- Carries and encloses the belt drive on top of a vertical drill head in a balancing machine.
- Datum: the drill's axis and the flat top, 90 x 92 mm, of its bearing housing. A ball bearing lies flush there. The case must hold down its outer ring (47 to 55 mm across) and clear its inner ring (38 mm).
- Drill pulley: 117 mm over its flanges, belt plane 74 mm up, fitted from above. Its set screw, 17 mm below the belt plane, faces sideways.
- Motor: 15 kg, 8.3 N·m, axis 266.5 mm behind the datum. Its 16 mm plate lies 100 mm up, has four M8 slots on a 164 mm square and slides 10 mm each way. Its pulley, 61 mm over the flanges, enters from above.
- Two 12 mm plates, 92 mm apart inside, carry the case from below.
- A round lid (M5 on 140 mm) and two end covers close it; the belt goes in from the ends.
- 12 a year.

The case has to be a beam for the motor and a guard for the belt. A rectangular tube, 200 x 100 x 8 mm and 448 mm long, is both, and its open ends let the belt in. I use mild steel because the carrying plates are welded on.

The 8 mm wall is there for the threads: it gives the motor plate's M8 screws six turns. The end covers' M4 screws go into the edge of the same wall.

The floor has a 44 mm hole. That lies between the bearing's two rings, so the floor presses on the outer one only. In the roof, 122 mm passes the drill pulley with 2.7 mm a side. The motor's opening is 90 mm, which leaves its pulley 4.7 mm at either end of the 10 mm travel. A 10 mm hole in the side admits the key for the set screw.

Openings and threads are machined after welding, so that weld distortion doesn't shift them. The floor's underside is faced then too, where it sits on the bearing housing: as rolled and welded it isn't flat, and a hollow there would leave the bearing's outer ring loose. Then the case is painted, with that seat and the threads masked.

The model, in build123d:

```python
"""Belt case. Rectangular tube along x, with the motor on its roof.

The drill's axis is x = y = 0, and the motor lies toward -x.
z counts from the shop's floor: the bearing housing's top, on which the case sits, is z = 2040.
"""

import math
from collections import namedtuple
from build123d import *

X, Y, Z = Vector(1, 0, 0), Vector(0, 1, 0), Vector(0, 0, 1)
CUT = Mode.SUBTRACT
Chamfer = namedtuple("Chamfer", "size")
BOTH = (-1, 1)


def at(origin, z=Z, x=None):
    """The place whose z axis, and if it matters x axis, point as given."""
    return Location(Plane(origin, x_dir=x, z_dir=z))


def span(size):
    """From and to; a single number is a width about zero."""
    return sorted(size) if isinstance(size, tuple) else (-size / 2, size / 2)


def grid(xs, ys, zs):
    """Points at every combination; each of the three is a number or several."""
    xs, ys, zs = (v if isinstance(v, (tuple, list)) else (v,) for v in (xs, ys, zs))
    return [(x, y, z) for x in xs for y in ys for z in zs]


def pair(apart, middle=0):
    return (middle - apart / 2, middle + apart / 2)


def raised(points, z):
    return [(x, y, z) for x, y, _ in points]


def ring(d, count, z, start=0, centre=(0, 0)):
    turns = [math.radians(start + 360 * k / count) for k in range(count)]
    return [(centre[0] + d / 2 * math.cos(a), centre[1] + d / 2 * math.sin(a), z) for a in turns]


def rods(d, starts, way, length, mode=Mode.ADD):
    with Locations(*[at(start, way) for start in starts]):
        Cylinder(d / 2, length, align=(Align.CENTER, Align.CENTER, Align.MIN), mode=mode)


def drill(d, starts, way, depth):
    rods(d, starts, way, depth, CUT)


def outline(*corners):
    """A sketch through corners (u, v), (u, v, radius) or (u, v, chamfer)."""
    with BuildSketch() as sketch:
        Polygon(*[corner[:2] for corner in corners], align=None)
        for u, v, edge in (corner for corner in corners if len(corner) == 3):
            vertex = sketch.vertices().sort_by_distance((u, v, 0))[0]
            if isinstance(edge, Chamfer):
                chamfer(vertex, edge.size)
            else:
                fillet(vertex, edge)
    return sketch.sketch


def rounded(us, vs, radius):
    (u0, u1), (v0, v1) = span(us), span(vs)
    return outline((u0, v0, radius), (u1, v0, radius), (u1, v1, radius), (u0, v1, radius))


def prism(plane, sketch, along, mode=Mode.ADD):
    """Extrudes a sketch on Plane.XY, XZ or YZ between two values of the third coordinate."""
    start, end = span(along)
    way = Vector(*(abs(c) for c in plane.z_dir))
    extrude(Pos(way * start) * (plane * sketch), amount=end - start, dir=way, mode=mode)


def point_of(place, point):
    return (place * Pos(*point)).position


def seen_from(place, points):
    return [point_of(place, point) for point in points]


Belt = namedtuple("Belt", "pitch width land back groove")  # land: inside the pitch line; back: outside it
HTD_8M = Belt(8, 20, 0.69, 1.9, 3.4)


def pitch_d(belt, teeth):
    return belt.pitch * teeth / math.pi


def belt_centres(belt, teeth, other_teeth, length):
    d1, d2 = pitch_d(belt, teeth), pitch_d(belt, other_teeth)
    free = length - math.pi * (d1 + d2) / 2
    return round((free + math.sqrt(free**2 - 2 * (d1 - d2) ** 2)) / 4, 1)


CASE_Z, CASE_H, CASE_W, CASE_WALL, CASE_X = 2040, 100, 200, 8, (-368, 80)
DRILL_BELT_Z = CASE_Z + CASE_H - 26
DRILL_PULLEY, DRILL_PINION = (HTD_8M, 44, 30, 8), (HTD_8M, 22, 24, 8)
DRILL_MOTOR_X = -belt_centres(HTD_8M, DRILL_PULLEY[1], DRILL_PINION[1], 800)
MOTOR_SLIDE_AT = Pos(DRILL_MOTOR_X, 0, CASE_Z + CASE_H)
MOTOR_SLIDE_BOLTS = grid(pair(164), pair(164), 0)
CASE_LID_SCREWS = ring(140, 3, 0, 60)
CASE_END_SCREWS = pair(CASE_W - CASE_WALL)

top = CASE_Z + CASE_H
with BuildPart() as case:
    prism(Plane.YZ, rounded(CASE_W, (CASE_Z, top), CASE_WALL + 4), CASE_X)
    prism(Plane.YZ, rounded(CASE_W - 2 * CASE_WALL, (CASE_Z + CASE_WALL, top - CASE_WALL), 4), CASE_X, CUT)
    drill(44, [(0, 0, CASE_Z)], Z, CASE_WALL)
    drill(122, [(0, 0, top)], -Z, CASE_WALL)
    drill(90, [MOTOR_SLIDE_AT.position], -Z, CASE_WALL)
    drill(8, seen_from(MOTOR_SLIDE_AT, MOTOR_SLIDE_BOLTS), -Z, CASE_WALL)
    drill(5, raised(CASE_LID_SCREWS, top), -Z, CASE_WALL)
    drill(10, [(0, -CASE_W / 2, DRILL_BELT_Z - 17)], Y, CASE_WALL)  # for the key of the pulley's set screw
    for s, x in zip(BOTH, CASE_X):
        drill(4, grid(x, CASE_END_SCREWS, CASE_Z + CASE_H / 2), X * -s, 14)

result = case.part
```
